- Job: lead air into a turbocharger's compressor wheel and collect it at 2 bar and 165 °C.
- Datum: diffuser floor, z toward the inlet.
- Wheel, 103,000 rpm: blade tips 66 mm across from z 38 down to a 12.5 mm radius bend, then out to 91.4 mm at z 6. Running gap 0.3 to 0.6 mm.
- Bearing housing: front face at z 0, the diffuser floor; pilot 133.9 mm with a 2 mm O-ring at z −4.5, shoulder at z −13, flange 144 mm across ending at −19.2. Clamp plates behind it pull on eight M6 screws, equally spaced on a 156 mm circle, reaching 9 mm into this part.
- Hoses: 101.6 mm in, under suction; 63.5 mm out, under boost.
- Surge at low flow must be delayed without added pipes.
- G1/8 boost tapping. Provision for a speed sensor aimed at the blades: 9.5 mm hole, M5 screw offset 5.5 and 11 mm.
- 400 a year.

Surge shapes the inlet. A 3 mm slot at z 28 to 31, behind the blades' leading edges, opens into three curved cavities, through which air can return to the inlet. The slot cuts the inner ring free below, so three struts, 7.5, 7.5 and 16 mm wide, carry it.

The scroll can't be milled from outside, so the cover is sand cast in A356 round two cores: one for the scroll, one for the inlet with three drafted fingers. The scroll's widest line lies in one plane, z 14, where the mould parts. Its walls are about 5 mm, but over 10 mm near its narrow start.

The shroud is machined to 67 mm and the diffuser to 6.5 mm, a gap of 0.5 mm to the blades that grows to 0.58 mm in the bend. The outlet has a 65.2 mm bead to hold the boosted hose and a ridge 25 mm in; the suction inlet is a plain spigot 25 mm long. Sensor and boost holes stay blind until needed.

The model, in FreeCAD:

```python
"""Compressor cover."""

import math
import FreeCAD as App
import Part
from FreeCAD import Vector

STOCK = 1.5  # on the machined faces of castings
CAST_FILLET = 2
TIP_GAP = 0.5  # blades to housings
INDUCER_R = 33
EXDUCER_R = 45.7
TIP_H = 6
BEND_R = EXDUCER_R - INDUCER_R  # of the blade tips, from axial to radial
INLET_R, RIM_Z, SPIGOT_Z = 50.8, 64, 39  # 4 inch hose
MOUTH_R, RING_Z, RING_R, LEAD_IN = 46.5, 47, 35.3, 6
PORT_R0, PORT_R1 = 38.3, 43.7  # the three anti-surge cavities
PORT_FLOOR, PORT_DRAFT = 18, 0.75
STRUTS = [(40, 7.5), (170, 7.5), (280, 16)]  # angle, width
BLEED_Z, BLEED_W, BLEED_R = 28, 3, 40  # slot from the wheel into the cavities
SHROUD_R, DIFFUSER = INDUCER_R + TIP_GAP, TIP_H + TIP_GAP
COVER_PARTING, COVER_R = 14, 85.5  # the scroll's widest line lies in one plane
PILOT_R, PILOT_Z, FLANGE_R, FLANGE_Z = 67, -13, 72, -19  # seat of the bearing housing
OUTLET_X, OUTLET_END, OUTLET_NECK = 88, 121.5, 87
HOSE_R, BEAD_R, RIDGE_R, OUTLET_BORE = 31.75, 32.6, 35, 27.5  # 2.5 inch hose
SENSOR_ANGLE, SENSOR_AT, SENSOR_SLOPE = 280, (68, 1, 36), 45
SENSOR_D, SENSOR_DEPTH, SENSOR_SCREW, SENSOR_SCREW_AT, SENSOR_EDGE = 9.5, 8, 5, (5.5, 11), 0.5
SENSOR_CUT, SENSOR_THREAD, BOOST_THREAD = (32, 56), 9, 9
BOOST_ANGLE, BOOST_R, BOOST_D, BOOST_Z = 251, 78.5, 16.5, 36
G_1_8 = (9.728, 0.907)
COVER_SCROLL = [(angle, run, inner, outer, back, COVER_PARTING, front, 2, 2) for angle, run, inner, outer, back, front in [
    (325, 0, 74, 86.5, -4, 21),
    (303, 0, 73, 87, -4, 22),
    (280, 0, 71, 88.5, -5, 23.5),
    (230, 0, 66.5, 92, -6, 27),
    (185, 0, 62, 97.5, -7, 31.5),
    (140, 0, 58, 105.5, -7, 36),
    (95, 0, 56, 113.5, -7, 40),
    (50, 0, 56, 117.5, -7, 43),
    (10, 0, 56, 116.5, -7, 44),
    (0, 25, 56, 117, -8, 44.5),
    (0, 55, 55.5, 120, -14, 45.5),
    (0, 78, 55, 120.5, -18, 46.5),
    (0, 96, 55, 120.5, -18.5, 46.5)]]
COVER_PASSAGE = [
    (315, 0, 61, 72, -0.5, 5, 10, 2, 6),
    (280, 0, 61, 81, -0.5, 6.5, 13.5, 2, 6),
    (230, 0, 62, 86.5, -0.5, 9, 19.5, 2, 6),
    (185, 0, 62.5, 92, -0.5, 12, 26, 2, 6),
    (140, 0, 62, 100, -0.5, 14, 31, 2, 6),
    (95, 0, 61, 108.5, -0.5, 14, 35, 2, 6),
    (50, 0, 61, 112.5, -0.5, 14, 38, 2, 6),
    (30, 0, 61, 112.5, -0.5, 14, 38.5, 2, 6),
    (10, 0, 61, 111.5, -0.5, 14, 39, 2, 6),
    (0, 25, 61, 112, -0.5, 14, 39.5, 2, 3.5),
    (0, 55, 61, 114, -7, 14, 40.5, 2, 2.2),
    (0, 80, 62, 114, -11.5, 14, 40, 2, 2),
    (0, 100, 62, 114, -12, 14, 40, 2, 2),
    (0, 120, 62, 114, -12, 14, 40, 2, 2),
    (0, 145, 62, 114, -12, 14, 40, 2, 2)]
VALLEY_R, VALLEY_END = 8, 60
SHOULDER = [(49, 40), (57, 33.5), (64, 26.5), (72, 19.5), (COVER_R, COVER_PARTING)]
COVER_BORE = [(0, RIM_Z), (MOUTH_R, RIM_Z), (PORT_R1 + 0.6, RING_Z), (RING_R, RING_Z), (SHROUD_R, RING_Z - LEAD_IN),
              (SHROUD_R, DIFFUSER, BEND_R - TIP_GAP), (PILOT_R, DIFFUSER), (PILOT_R, PILOT_Z + 1.5), (PILOT_R + 0.7, PILOT_Z),
              (FLANGE_R + 0.5, PILOT_Z), (FLANGE_R + 0.5, FLANGE_Z), (0, FLANGE_Z)]
SPIGOT = [(INLET_R - 0.5, RIM_Z), (INLET_R, RIM_Z - 0.5), (INLET_R, SPIGOT_Z), (INLET_R + 10.5, SPIGOT_Z)]
OUTLET_L, OUTLET_DEPTH = OUTLET_END - OUTLET_NECK, 28
OUTLET = [(HOSE_R - 1.7, 0), (BEAD_R, -4.3), (BEAD_R, -5.8), (HOSE_R, -5.8 - BEAD_R + HOSE_R), (HOSE_R, -25), (RIDGE_R, -25), (RIDGE_R, -28),
          (HOSE_R, -28 - RIDGE_R + HOSE_R), (HOSE_R, -OUTLET_L), (HOSE_R + 6, -OUTLET_L)]  # from its end: hose bead and clamp ridge
WEB = [(0, -70), (16, -86), (44, -86, 20), (62, -78), (62, -50)]  # between the scroll's start and the outlet
SENSOR_BOSS = [(44, -17), (80.5, -17, 12), (80.5, 13, 8), (68, 30), (44, 30)]  # in plan, along its radius and across
SENSOR_CROWN, SENSOR_BLEND = [(-7, 44.5, 7), (21.5, 35, 3)], 4  # across it
SENSOR_FEET = [(42, 33, 29), (55, 33, 29.5), (68, 25.5, 22), (81, 22, 19)]  # radius, z of the blend on either side
NIP = 0.2  # the bearing housing's flange stands so far proud of the cover, so that the clamp plates always press on it
COVER_CLAMP = dict(inner=64, circle=78, outer=85, t=5, spread=45, d=6, length=16, hole=6.6, at=(45, 135, 225, 315), washer=(6.5, 10.8, 1.8))
PITCH = {5: 0.8, 6: 1, 8: 1.25, 10: 1.5}


def location(position, axis=(0, 0, 1), angle=0):
    return App.Placement(Vector(*position), App.Rotation(Vector(*axis), angle))


OUTLET_FACE = location((OUTLET_X, -OUTLET_END, COVER_PARTING), (1, 0, 0), 90)
SENSOR_FACE = location((0, 0, 0), (0, 0, 1), SENSOR_ANGLE) * location(SENSOR_AT, (0, 1, 0), SENSOR_SLOPE)
BOOST_FACE = location((0, 0, 0), (0, 0, 1), BOOST_ANGLE) * location((BOOST_R, 0, BOOST_Z))


def placed(shape, placement):
    shape = shape.copy()
    shape.Placement = placement * shape.Placement
    return shape


def merged(shape):
    """The shape, with faces and edges joined that lie on the same geometry."""
    unify = Part.ShapeUpgrade.UnifySameDomain(shape, True, True, True)
    unify.build()
    return unify.shape()


def outline(points, inset=0):
    """A closed wire through the points, rounded at those that have a third number; a convex one can be drawn in by an inset."""
    corners = [Vector(*p[:2]) for p in points]
    spans = []
    for k, point in enumerate(points):
        corner = corners[k]
        if inset or len(point) == 3:
            back = (corners[k - 1] - corner).normalize()
            ahead = (corners[k + 1 - len(points)] - corner).normalize()
            half = back.getAngle(ahead) / 2
            inward = (back + ahead).normalize()
            corner = corner + inward * (inset / math.sin(half))
        if len(point) == 3:
            radius = point[2] - inset
            reach = radius / math.tan(half)
            middle = corner + inward * (radius / math.sin(half) - radius)
            spans.append([corner + back * reach, middle, corner + ahead * reach])
        else:
            spans.append([corner])
    edges = []
    for k, span in enumerate(spans):
        edges.append(Part.LineSegment(spans[k - 1][-1], span[0]).toShape())
        if len(span) == 3:
            edges.append(Part.Arc(*span).toShape())
    return Part.Wire(edges)


def turned(points):
    """The outline revolved about z."""
    face = Part.Face(outline(points)).rotated(Vector(0, 0, 0), Vector(1, 0, 0), 90)
    return face.revolve(Vector(0, 0, 0), Vector(0, 0, 1), 360)


def drafted(points, z, height, taper):
    """The outline extruded from z, narrowing by the taper."""
    inset = abs(height) * math.tan(math.radians(taper))
    foot = outline(points).translated(Vector(0, 0, z))
    end = outline(points, inset).translated(Vector(0, 0, z + height))
    return Part.makeLoft([foot, end], True, True)


def ring(inner, outer, z, height):
    return turned([(inner, z), (outer, z), (outer, z + height), (inner, z + height)])


def blind(d, depth, pitch=0, edge=0):
    """A drilled hole down from z = 0, with its point; with a pitch, tapped to the depth and drilled further; with an edge, countersunk."""
    core, floor = round(d - pitch, 1) / 2, -depth - 2 * pitch
    thread = [(d / 2, -depth), (core, -depth)] if pitch else []
    mouth = [(d / 2 + edge, 0)] if edge else []
    return turned([(0, 0), *mouth, (d / 2, -edge), *thread, (core, floor), (0, floor - core * math.tan(math.radians(20)))])


def bolt_angles(clamp):
    return [at + side * clamp["spread"] / 2 for at in clamp["at"] for side in (-1, 1)]


def grip(clamp):
    return clamp["t"] + clamp["washer"][2]


def thread_depth(clamp):
    return clamp["length"] - grip(clamp) - NIP + 1.5 * PITCH[clamp["d"]]


def scroll_section(row):
    angle, run, inner, outer, near, widest, far, full, corner = row
    turn = App.Rotation(Vector(0, 0, 1), angle)
    points = []
    for k in range(24):
        c, s = (round(f(k * math.pi / 12), 9) for f in (math.cos, math.sin))
        power = 2 / (corner if c > 0 > s else full)
        high = (far if s > 0 else near) - widest
        across = math.copysign(abs(c) ** power, c) * (outer - inner) / 2
        points.append(turn.multVec(Vector((inner + outer) / 2 - across, -run, widest + abs(s) ** power * high)))
    curve = Part.BSplineCurve()
    curve.interpolate(Points=points, PeriodicFlag=True, Parameters=[float(k) for k in range(25)])
    return Part.Wire([curve.toShape()])


def scroll(rows):
    """The loft through the rows."""
    return Part.makeLoft([scroll_section(row) for row in rows], True, False, False, 8)


def midpoint(edge):
    return edge.valueAt(edge.getParameterByLength(edge.Length / 2))


def cover_casting():
    """The cover's outside as it leaves the sand."""
    back, top, tube = FLANGE_Z - STOCK, RIM_Z + STOCK, RIDGE_R + STOCK
    turn = App.Rotation(Vector(0, 0, 1), SENSOR_ANGLE)
    shoulder = [turn.multVec(Vector(r, 0, z)) for r, z in SHOULDER]
    curve = Part.BSplineCurve()
    curve.interpolate(shoulder)
    rest = Part.makePolygon([
        shoulder[-1],
        turn.multVec(Vector(COVER_R - 1, 0, back)),
        Vector(0, 0, back),
        Vector(0, 0, SHOULDER[0][1]),
        shoulder[0]])
    profile = Part.Face(Part.Wire([curve.toShape(), *rest.Edges]))
    body = profile.revolve(Vector(0, 0, 0), Vector(0, 0, 1), 360)
    body = merged(body.fuse(scroll(COVER_SCROLL[2:])))
    corner = Part.makeBox(140, 140, 120, Vector(8, -VALLEY_END - 140, -40))
    start = body.common(corner)  # the blend between scroll and shoulder runs from the sensor boss to the outlet
    body = merged(body.cut(corner))
    valley = []
    for edge in body.Edges:
        if edge.Length > 200:
            middle = midpoint(edge)
            if 20 < middle.z < 35 and math.hypot(middle.x, middle.y) > 55:
                valley.append(edge)
    body = merged(body.makeFillet(VALLEY_R, valley))

    web = drafted(WEB, COVER_PARTING - 0.5, 2.5, 5).fuse(drafted(WEB, COVER_PARTING - 0.5, -2.5, 5))
    rise = BOOST_Z - COVER_PARTING
    for part in [
        start,
        scroll(COVER_SCROLL[:3]),
        web,
        turned([(0, COVER_PARTING), (INLET_R + 2.5, COVER_PARTING), (INLET_R + STOCK, top), (0, top)]),
        placed(turned([(0, STOCK + 2), (tube, STOCK), (tube, 4 - OUTLET_L), (HOSE_R - 1, 0.5 - OUTLET_L), (0, 0.5 - OUTLET_L)]), OUTLET_FACE),
        placed(turned([(0, 0), (BOOST_D / 2, 0, 1), (BOOST_D / 2 + 0.9, -rise), (0, -rise)]), BOOST_FACE),
    ]:
        body = merged(body.fuse(part))
    boost = BOOST_FACE.Base
    foot = [
        edge for edge in body.Edges
        if 0.01 < edge.Length < 60
        and (midpoint(edge) - boost).Length < rise - 3
        and isinstance(edge.Curve, Part.BSplineCurve)
    ]
    body = merged(body.makeFillet(CAST_FILLET, foot))

    across = App.Rotation(Vector(1, 1, 1), 120)  # x to y, y to z
    sections = [
        placed(
            outline([(-18, 12), (-18, left - 4), (-8.5, left, SENSOR_BLEND), *SENSOR_CROWN, (22.5, right, SENSOR_BLEND), (31, right - 6), (31, 12)]),
            App.Placement(Vector(radius, 0, 0), across))
        for radius, left, right in SENSOR_FEET
    ]
    plan = drafted(SENSOR_BOSS, COVER_PARTING + 0.5, 35, 2)
    above = placed(Part.makeBox(100, 100, 50, Vector(-50, -50, STOCK)), SENSOR_FACE)
    boss = Part.makeLoft(sections, True, False, False, 8).common(plan)
    boss = boss.rotated(Vector(0, 0, 0), Vector(0, 0, 1), SENSOR_ANGLE).cut(above)
    return merged(body.fuse(boss))


def polar(radius, angle):
    return Vector(radius * math.cos(math.radians(angle)), radius * math.sin(math.radians(angle)), 0)


def port(first, second, inset, z):
    """The outline of the anti-surge cavity between two struts, with rounded corners, drawn in by the inset."""
    corners = []
    for (angle, width), side in ((first, 1), (second, -1)):
        for radius, out in ((PORT_R0 + 2, -1), (PORT_R1 - 2, 1)):
            at = angle + side * math.degrees(math.asin((width / 2 + 2) / radius))
            to_arc, to_strut = polar(out, at), polar(1, angle - side * 90)
            between = (to_arc + to_strut).normalize()
            corners.append([polar(radius, at) + d * (2 - inset) for d in (to_arc, between, to_strut)])
    inner1, outer1, inner2, outer2 = corners
    middle = (first[0] + second[0]) / 2
    curves = [
        Part.Arc(*inner1),
        Part.LineSegment(inner1[2], outer1[2]),
        Part.Arc(*outer1[::-1]),
        Part.Arc(outer1[0], polar(PORT_R1 - inset, middle), outer2[0]),
        Part.Arc(*outer2),
        Part.LineSegment(outer2[2], inner2[2]),
        Part.Arc(*inner2[::-1]),
        Part.Arc(inner2[0], polar(PORT_R0 + inset, middle), inner1[0]),
    ]
    return Part.Wire([curve.toShape() for curve in curves]).translated(Vector(0, 0, z))


def cover_cores():
    """Scroll and diffuser, and on them the inlet with three fingers for the anti-surge cavities."""
    mouth = MOUTH_R - STOCK
    inlet = turned([(0, RIM_Z + 15), (mouth - 1, RIM_Z + 15), (mouth, RIM_Z), (PORT_R1 + 0.3, RING_Z + STOCK), (SHROUD_R - STOCK, RING_Z + STOCK),
                    (SHROUD_R - STOCK, DIFFUSER - STOCK, BEND_R + 1), (PILOT_R - STOCK, DIFFUSER - STOCK), (PILOT_R - STOCK - 1, FLANGE_Z - 15), (0, FLANGE_Z - 15)])
    cores = merged(scroll(COVER_PASSAGE).fuse(inlet))
    top = RING_Z + 2 * STOCK
    inset = (top - PORT_FLOOR) * math.tan(math.radians(PORT_DRAFT))
    following = [*STRUTS[1:], (STRUTS[0][0] + 360, STRUTS[0][1])]
    for first, second in zip(STRUTS, following):
        finger = Part.makeLoft([port(first, second, 0, top), port(first, second, inset, PORT_FLOOR)], True, True)
        cores = merged(cores.fuse(finger))
    return cores


cover = cover_casting()
for tool in [
    cover_cores(),
    turned(COVER_BORE),
    turned([(0, RIM_Z), *SPIGOT, (SPIGOT[-1][0], RIM_Z + 5), (0, RIM_Z + 5)]),
    ring(0, COVER_R + 1, FLANGE_Z - 5, 5),
    ring(0, BLEED_R, BLEED_Z, BLEED_W),
    placed(turned([(0, 0), *OUTLET, (OUTLET[-1][0], 5), (0, 5)]), OUTLET_FACE),
    placed(ring(0, OUTLET_BORE, -OUTLET_DEPTH, OUTLET_DEPTH), OUTLET_FACE),
    placed(Part.makeBox(*SENSOR_CUT, 12, Vector(-SENSOR_CUT[0] / 2, -SENSOR_CUT[1] / 2, 0)), SENSOR_FACE),
    placed(blind(SENSOR_D, SENSOR_DEPTH, edge=SENSOR_EDGE), SENSOR_FACE),  # blind until a sensor is fitted
    placed(blind(SENSOR_SCREW, SENSOR_THREAD, PITCH[SENSOR_SCREW], SENSOR_EDGE), SENSOR_FACE * location((*SENSOR_SCREW_AT, 0))),
    placed(blind(G_1_8[0], BOOST_THREAD, G_1_8[1]), BOOST_FACE),  # G1/8, blind until an R1/8 taper barb is fitted
]:
    cover = merged(cover.cut(tool))
hole = blind(COVER_CLAMP["d"], thread_depth(COVER_CLAMP), PITCH[COVER_CLAMP["d"]])
for a in bolt_angles(COVER_CLAMP):
    seat = location((0, 0, 0), (0, 0, 1), a) * location((COVER_CLAMP["circle"], 0, FLANGE_Z), (1, 0, 0), 180)
    cover = merged(cover.cut(placed(hole, seat)))

result = cover
Part.show(result)
```
